At both ends of a magnet rotor a ring closes the stack and gives metal that can be drilled away to balance it, up to 23 g mm at each end. It is pressed on a 24.08 mm steel shaft seat; the front one also lies against a 28 mm shaft collar, 4 mm ahead of the stack. The magnets reach from 42.1 to 48.2 mm diameter right beside it, and the rotor is slid through a 50 mm stator bore. A brake hub with 40 mm splines slides onto the shaft 20 mm behind the rear plate, and a 35 mm bearing is pressed on behind the hub. The ring turns at 3,300 rpm and gets about 80 K warmer than the room; two a motor make 4,000 a year.

The plate covers most of the magnets' ends, and a steel one would short flux from pole to pole. It is therefore 6061 aluminium, turned from bar, which also drills easily.

Aluminium grows more than the shaft: over 80 K a 24 mm bore opens by about 0.02 mm. The bore is 24.00 mm, 0.08 tight on the seat, so it still grips when warm.

The outside is 47 mm, inside the magnets' 48.2, so the plate has 1.5 mm all round in the stator's bore. At 4 mm thick it fills the space to the collar. An 8 mm flat-bottomed hole 3 mm deep at 18.5 mm radius removes 0.41 g, or 7.5 g mm; four side by side, 9 mm apart, take out about 26 g mm, which covers the worst rotor. The holes are sunk with a centre-cutting end mill, which leaves a floor of 1 mm: a twist drill's point is 2.4 mm high, and at full depth would come through into the stack. At that radius the cutter passes the collar with 0.5 mm to spare.

At the rear the brake hub and the bearing would stand in the cutter's way. The rotor is therefore measured with the hub on, the hub is slid off for the cutting, and the bearing is pressed on only afterwards.

The model, in build123d:

```python
"""Balance plate."""

from build123d import *

LEAD_IN = 0.5
PLATE_D, PLATE_BORE, PLATE_T = 47, 24, 4


def outline(corners, plane=Plane.XY):
    """A face from corners (u, v), or (u, v, radius) where the corner is rounded."""
    with BuildSketch(plane) as face:
        with BuildLine():
            Polyline(*[c[:2] for c in corners], close=True)
        make_face()
        for u, v, radius in (c for c in corners if len(c) == 3):
            fillet(face.vertices().sort_by_distance((u, v, 0))[0], radius)
    return face.sketch


def section(corners):
    """Half the section of a round piece, from corners (diameter, z) or (diameter, z, radius)."""
    return outline([(c[0] / 2, *c[1:]) for c in corners], Plane.XZ)


def ring_section(inner, outer, low, high, edge=0.0):
    """Half the section of a plain ring with broken edges."""
    if not edge:
        return section([(inner, low), (outer, low), (outer, high), (inner, high)])
    return section([(inner, low + edge), (inner + 2 * edge, low), (outer - 2 * edge, low), (outer, low + edge),
                    (outer, high - edge), (outer - 2 * edge, high), (inner + 2 * edge, high), (inner, high - edge)])


inner = PLATE_BORE
outer = PLATE_D
length = PLATE_T
edge = LEAD_IN

with BuildPart() as ring:
    revolve(ring_section(inner, outer, 0, length, edge), Axis.Z)

result = ring.part
```
